Yard carts need a tread that grips gravel yet rolls smoothly on concrete. This tyre surrounds a PP wheel core, whose rim is 72 mm across and 50 mm wide and whose hub is 55 mm wide, and gives a wheel of 100 x 50 mm. At the core's middle stands a T-shaped ring: a stem 4 mm wide, then a flange 30 mm wide from 39.5 to about 42.7 mm radius. Eighteen 2.5 mm holes run through the stem, parallel to the axle. Fork legs stand 30 mm either side of the mid-plane. The load is 2,160 N, with 648 N sideways while the caster swings round. The wheel must cross 30 mm grating slots lengthwise without dropping in, and work from -10 to 50 °C. Production is 100,000 a year.

Polyurethane (TPU) stands up to gravel and can be injection-moulded straight over the core. It hardly bonds to PP, so it grips by shape. It fills the space under the T's flange and runs through the 18 holes. A side load of 648 N on the stem's roughly 620 mm² gives about 1 MPa.

The tread has two rows of 20 lugs, 4 mm high at the middle and staggered by 9°. That is 7.9 mm round the tread, and each lug is 9 mm wide there before its edges are rounded, so the rows take over from each other with little bump.

The mould parts between the rows. Lugs narrow towards the sidewalls so that each half can draw off along the axle, and the slight swelling near the middle strips out. Across the tread the crown drops only 0.9 mm by 15 mm from centre, so it rests on both edges of a 30 mm slot.

CAD program (build123d, mm):

```python
"""Tyre."""

from math import radians, tan
from build123d import *

WHEEL_D, WHEEL_W = 100, 50
LUGS, LUG_H, LUG_DRAFT, LUG_BLEND, LUG_EDGE_R = 20, 4, 10, 4, 0.8
CREASE_R, CREASE_Y, CREASE_BLEND, LUG_END_R, LUG_END_Y = 49, 16, 3, 43.8, 22.5
LUG_PLAN = [(0, 4.5), (10, 5), (CREASE_Y, 3.4), (WHEEL_W / 2, 3.4)]
SIDEWALL_R, FLOOR_FALL, FLOOR_BLEND, SHOULDER_BLEND = 42.5, 0.5, 20, 2.5
RIM_D, RIM_BORE, HUB_W, HUB_EDGE_R = 72, 63.5, 55, 0.8
HUB_D = 49
RIB_TURN = 96
WEB_W = 32
CELLS = 9
ROOT_R, DRAFT = 0.8, 0.75
KEY_R, KEY_T, KEY_W, KEY_STEM, KEY_HOLE_D = 39.5, 3, 30, 4, 2.5  # T-rim that locks the tyre
HUB_BORE, HUB_LEAD, SEAT_DRAFT = 39.98, 0.3, 0.55  # the core's bearing bore, at its mouth
GATE_T, GATE_HOLE = 3, 24  # wall across the middle of the core's hub, and the hole in it


def plain_core():
    """Hub, solid web, rim, and the T-rim with the holes that the tyre flows through."""
    lean, web, stem, gate = tan(radians(DRAFT)), WEB_W / 2, KEY_STEM / 2, GATE_T / 2
    hub, rim, key, bore, mouth = HUB_W / 2, WHEEL_W / 2, KEY_W / 2, HUB_BORE / 2, HUB_W / 2 - 3 * HUB_LEAD
    with BuildPart() as core:
        with BuildSketch(Plane.XZ) as section:
            Polygon((GATE_HOLE / 2, 0), (KEY_R + KEY_T + key * lean, 0), (KEY_R + KEY_T, key), (KEY_R, key),
                    (KEY_R - key * lean, stem), (RIM_D / 2 + rim * lean, stem), (RIM_D / 2, rim), (RIM_BORE / 2, rim),
                    (RIM_BORE / 2 - (rim - web) * lean, web), (HUB_D / 2 + (hub - web) * lean, web), (HUB_D / 2, hub),
                    (bore + HUB_LEAD, hub), (bore, mouth), (bore - (mouth - gate) * tan(radians(SEAT_DRAFT)), gate),
                    (GATE_HOLE / 2, gate), align=None)
            for level in (web, stem):
                fillet(section.vertices().filter_by_position(Axis.Y, level - 0.1, level + 0.1), ROOT_R)
            fillet(section.vertices().group_by(Axis.Y)[-1].sort_by(Axis.X)[-1], HUB_EDGE_R)
            mirror(about=Plane.XZ)
        revolve(axis=Axis.Z)
        with PolarLocations((RIM_D / 2 + KEY_R) / 2, 2 * CELLS, RIB_TURN + 90 / CELLS):
            Cylinder(KEY_HOLE_D / 2, KEY_W, mode=Mode.SUBTRACT)
    return core.part


def tyre_outside():
    """The tyre as a full disc: carcass and two staggered rows of lugs."""
    tread, floor, side = WHEEL_D / 2, WHEEL_D / 2 - LUG_H, WHEEL_W / 2
    with BuildPart(mode=Mode.PRIVATE) as lug:
        with BuildSketch(Plane.YZ.offset(tread)) as plan:
            Polygon(*[(w, y) for y, w in LUG_PLAN], *[(-w, y) for y, w in reversed(LUG_PLAN)], align=None)
            fillet(plan.vertices().filter_by_position(Axis.Y, 1, CREASE_Y), LUG_BLEND)
        extrude(amount=SIDEWALL_R - tread - 2, taper=-LUG_DRAFT)
        with BuildSketch(Plane.XZ) as crest:
            with BuildLine():
                TangentArc((tread, 0), (CREASE_R, CREASE_Y), tangent=(0, 1))
                Polyline((CREASE_R, CREASE_Y), (LUG_END_R, LUG_END_Y), (0, LUG_END_Y), (0, 0), (tread, 0))
            make_face()
            fillet(crest.vertices().group_by(Axis.Y)[1], CREASE_BLEND)
        revolve(axis=Axis.Z, mode=Mode.INTERSECT)
        crown = [face for face in lug.faces() if face.normal_at().X > 0.5]
        fillet([edge for face in crown for edge in face.edges() if abs(edge.center().Y) > 1], LUG_EDGE_R)
    with BuildPart() as tyre:
        with BuildSketch(Plane.XZ):
            with BuildLine():
                Line((0, 0), (floor, 0))
                FilletPolyline((floor, 0), (floor - FLOOR_FALL, CREASE_Y), (SIDEWALL_R, side), (0, side),
                               radius=[FLOOR_BLEND, SHOULDER_BLEND])
                Line((0, side), (0, 0))
            make_face()
            mirror(about=Plane.XZ)
        revolve(axis=Axis.Z)
        near, far = lug.part, lug.part.transformed((180, 0, 0))
        add([row.transformed((0, 0, k * 180 / LUGS)) for k, row in enumerate([near, far] * LUGS)])
    return tyre.part


with BuildPart() as tyre:
    add(tyre_outside())
    Cylinder((RIM_D + RIM_BORE) / 4, HUB_W, mode=Mode.SUBTRACT)
    add(plain_core(), mode=Mode.SUBTRACT)

result = tyre.part
```
